This part closes the opening in the top of a gearbox through which the largest wheel is fitted, and keeps splashed oil in and dust out, at 1,500 a year. Measured from the middle of the screw pattern, the opening is 46 mm along the shafts and 144 mm across, set 0.75 mm to the rear. Eight M6 threads lie at 29.5 mm to front and rear, and at 24.5 and 73.5 mm to each side. The flat seat, with a 0.5 mm gasket on it, reaches 37 mm forward, 82 mm to each side, and 39.75 mm rearward to a step; a vent limits the pressure inside to 0.15 bar.

The pressure is small: 46 × 144 mm × 0.015 N/mm² = 99 N, shared by eight screws. What matters is a flat, even grip on the gasket, so the cover is a plain plate of 3 mm mild steel without ribs or bends.

It is laser-cut, which needs no tool at 1,500 a year, then deburred and painted. The outline is 73.5 x 163 mm with R2 corners. That covers the opening and all the screws and leaves 3 mm to the step at the rear, so the plate can be laid on without touching it. The holes are 6.6 mm, which lets eight M6 screws start without reaming.

CAD program (CadQuery, mm):

```python
"""Top cover."""

import cadquery as cq

CLEARANCE = {3: 3.4, 4: 4.5, 5: 5.5, 6: 6.6, 8: 9}
COVER_FRONT_X, COVER_REAR_X, COVER_HALF, COVER_THICK = 14.5, 88, 81.5, 3
COVER_SCREW_PITCH = (59, 49)
COVER_LENGTH = COVER_REAR_X - COVER_FRONT_X
COVER_SCREWS = [(i * COVER_SCREW_PITCH[0] / 2, (j - 1.5) * COVER_SCREW_PITCH[1]) for i in (-1, 1) for j in range(4)]

cover = (
    cq.Workplane("XY")
    .rect(COVER_LENGTH, 2 * COVER_HALF)
    .extrude(COVER_THICK)
    .edges("|Z")
    .fillet(2)
    .faces(">Z")
    .workplane(origin=(0, 0, COVER_THICK))
    .pushPoints(COVER_SCREWS)
    .hole(CLEARANCE[6])
)

result = cover
```
